On our drone's landing gear, a 30 mm crossbar meets each 40 mm leg 18.5° off square, in one plane. We need the joint, 200 a year, and one shape has to serve left and right, front and rear.

Measure along the crossbar from the leg's axis: the bar ends at 28 mm and is drilled for M4 bolts at 42 and 61 mm, square to the plane of the two tubes. The leg is a continuous bent tube without holes, and the joint is slid along it to its place.

Reckon with 300 N of push or pull along the crossbar in a 2 g landing, and 27 N·m of bending from the water jet's recoil. The recoil pushes the crossbar toward the tail, mostly across the plane of the two tubes, so about 24 N·m of this twists the joint round the leg. It gets wet, muddy and knocked.

Since the leg can't be drilled, the joint clamps it: a slit ring, 96 mm long with a 4 mm wall, drawn tight by two M4 bolts. The length gives the ring a good hold against tilting. Against the jet's 24 N·m of twist the bolts alone are not enough: at a friction of 0.2 each would have to keep up 480 N, which bends the 6 mm lugs at about 25 MPa, and PA12 creeps under that until the grip fades. So the ring is also bonded to the leg with epoxy before the bolts are drawn tight; the twist then puts only 0.1 MPa of shear on the bond. Both surfaces are roughened and degreased, and the epoxy is spread on the leg at the joint's place. A wedge in the slit holds the ring open as it slides there, so that it doesn't wipe the epoxy off. The crossbar stays in its sockets until the epoxy has cured, which keeps the joints in line. The price is that a broken joint has to be cut off the leg.

The crossbar enters a socket 44.5 mm deep, bored 30.2 mm, and both M4 bolts pass through it. Landing load puts about 4 MPa on the plastic round them. The jet's 27 N·m bends the 39 mm socket at 7 MPa. A 5 mm web in the plane of the tubes stiffens the angle between ring and socket when a landing spreads the legs.

Everything is symmetrical about the plane of the two tubes, so the same piece, turned over, fits the opposite side. The odd angle would mean tilted set-ups in milling; in sintered PA12 it costs nothing, and the material stands knocks and water.

CAD program (CadQuery, mm):

```python
"""Leg tee. Its socket lies along -x; the leg runs through it, and the slit ring is bonded to the leg and pinched on it."""

import math
import cadquery as cq

LEAD_IN = 0.5
CLEAR = {3: 3.4, 4: 4.5, 5: 5.5, 6: 6.6, 8: 9, 10: 10.2}
LEG_D = 40
LEG_TOP = (164, 204, 796)
LEG_SPLAY = 0.36
LEG_RAKE = 0.39
CROSSBAR_D = 30
CROSSBAR_SHORT = 28
TEE_D, TEE_L, TEE_BRANCH_D, TEE_BRANCH_L, TEE_BOLTS, TEE_GRIP, TEE_PINCH = 48, 96, 39, 72, (42, 61), 19.5, (26, 29, 7)
BOTH = (1, -1)


def leg_at(z, sx=1, sy=1):
    drop = LEG_TOP[2] - z
    return cq.Vector(sx * (LEG_TOP[0] + LEG_SPLAY * drop), sy * (LEG_TOP[1] + LEG_RAKE * drop), z)


def along_leg(body):
    """Turn a body drawn along y onto the leg."""
    return body.rotate((0, 0, 0), (0, 0, 1), TEE_ANGLE)


LEG_WAY = (leg_at(0) - leg_at(LEG_TOP[2])).normalized()
TEE_ANGLE = math.degrees(math.asin(LEG_WAY.x))  # how far the crossbar is off square to the leg

along, out, grip = TEE_PINCH
bolts = [(-x, 0) for x in TEE_BOLTS]

ring = (
    cq.Workplane("XZ")
    .circle(TEE_D / 2)
    .extrude(TEE_L / 2, both=True)
    .union(cq.Workplane("XY").pushPoints([(out - 3, s * along) for s in BOTH]).box(18, 16, 2 * grip))
)
branch = cq.Workplane("YZ").circle(TEE_BRANCH_D / 2).extrude(-TEE_BRANCH_L)
web = (
    cq.Workplane("XY")
    .polyline([(-TEE_BRANCH_L + 14, 16), (-TEE_BRANCH_L + 14, -16), (-6, -44), (-32, 36)])
    .close()
    .extrude(2.5, both=True)
)
bosses = cq.Workplane("XY").pushPoints(bolts).circle(5).extrude(TEE_GRIP, both=True)

# A fitting bore with its lead-in
seat_r = (CROSSBAR_D + 0.2) / 2
seat_end = -CROSSBAR_SHORT + 0.5
seat = (
    cq.Workplane("XY")
    .polyline([
        (-TEE_BRANCH_L, 0),
        (-TEE_BRANCH_L, seat_r + LEAD_IN),
        (-TEE_BRANCH_L + LEAD_IN, seat_r),
        (seat_end, seat_r),
        (seat_end, 0),
    ])
    .close()
    .revolve(360, (0, 0, 0), (1, 0, 0))
)

leg_bore = (
    cq.Workplane("XY")
    .polyline([
        (0, -TEE_L / 2),
        (LEG_D / 2 + LEAD_IN, -TEE_L / 2),
        (LEG_D / 2, -TEE_L / 2 + LEAD_IN),
        (LEG_D / 2, TEE_L / 2 - LEAD_IN),
        (LEG_D / 2 + LEAD_IN, TEE_L / 2),
        (0, TEE_L / 2),
    ])
    .close()
    .revolve(360, (0, 0, 0), (0, 1, 0))
)
slit = cq.Workplane("XY").box(LEG_D, TEE_L, 2, centered=(False, True, True))
pinch_holes = (
    cq.Workplane("XY")
    .pushPoints([(out, s * along) for s in BOTH])
    .circle(CLEAR[4] / 2)
    .extrude(grip, both=True)
)
bolt_holes = cq.Workplane("XY").pushPoints(bolts).circle(CLEAR[4] / 2).extrude(TEE_D / 2, both=True)

tee = (
    along_leg(ring)
    .union(branch)
    .union(web)
    .union(bosses)
    .cut(seat)
    .cut(along_leg(leg_bore))
    .cut(along_leg(slit))
    .cut(along_leg(pinch_holes))
    .cut(bolt_holes)
)

result = tee
```
